A flexible vacuum hose clamps to its port at each end through a flange. This is that flange; 1,000 are needed a year. Heights are from the seal face, all sizes on one axis.

- ISO-K100 to ISO 1609: 130 mm across, 12 mm thick, seal face Ra 0.8.
- A centring ring enters the seal face: recess 102.2 mm across, 4.5 mm deep.
- Claws hook into the back: groove floor at 10 mm, out to 125 mm across.
- A 3 mm retaining wire lies half sunk in the rim, centred at 5 mm.
- A stub of stainless 304, bore 100 mm, enters from the back. Its spigot is 105.9 mm across and 2.5 mm long, and its end seats at 8 mm. The bores must run flush.
- The joint to the stub is permanent, helium tight and without a crevice towards the bore. It carries a pull of 1,200 N.
- Vacuum to 1e-8 mbar; dry gases; baked at 200 °C.

The standard fixes the outside, so the choices left are the metal, the joint and the order of cutting. I take 304, like the stub, so that the two can be laser welded without filler.

The weld goes in the bore, where it closes the seam on the vacuum side. The socket is 106 mm across, 0.1 mm over the spigot, and ends on a flat shoulder at 8 mm. That puts the seam 3.5 mm behind the recess floor. The socket is only 2 mm deep below the claw groove, so the 2.5 mm spigot seats on its end. A weld 1.5 mm deep has about 480 mm² of section; 1,200 N gives it an average of under 3 MPa.

The flange is turned from thick-walled tube, which wastes less than solid bar. Back, rim and socket are cut first. Seal face and recess then share one chucking, so they run true to each other.

The model, in CadQuery:

```python
"""Flange. Seal face on z = 0, back toward +z."""

import cadquery as cq

BORE = 100
EDGE = 0.4  # chamfers and edge rounds
FLANGE_D = 130
FLANGE_T = 12
RECESS_D = 102.2  # takes the ISO100 centring ring
RECESS_DEPTH = 4.5
CLAW_D = 125  # the groove for ISO-K claws runs from the stub out to here
CLAW_DEPTH = 2
WIRE_D = 3  # rim groove for the retaining wire of an ISO-F bolt ring
WIRE_Z = 5
SOCKET_D = 106
SOCKET_Z = 8  # shoulder that the stub butts on: the seam stays well behind the recess


def circles(piece, diameter):
    """The round edges of one diameter, lowest first."""
    return (
        piece.edges("%CIRCLE")
        .filter(lambda e: abs(2 * e.radius() - diameter) < 0.01)
        .sort(lambda e: e.Center().z)
        .vals()
    )


flange = (
    cq.Workplane("XY")
    .circle(FLANGE_D / 2)
    .extrude(FLANGE_T)
    .faces("<Z")
    .workplane()
    .cboreHole(BORE, RECESS_D, RECESS_DEPTH)
    .faces(">Z")
    .workplane()
    .cboreHole(SOCKET_D, CLAW_D, CLAW_DEPTH, FLANGE_T - SOCKET_Z)
)
rim = circles(flange, FLANGE_D)
flange = flange.newObject(
    [*rim, circles(flange, RECESS_D)[0], circles(flange, BORE)[0], circles(flange, CLAW_D)[-1]]
).chamfer(EDGE)
flange = flange.cut(
    cq.Workplane(obj=cq.Solid.makeTorus(FLANGE_D / 2, WIRE_D / 2, cq.Vector(0, 0, WIRE_Z), cq.Vector(0, 0, 1)))
)
flange = flange.newObject(circles(flange, FLANGE_D)[1:-1]).fillet(EDGE)

result = flange
```
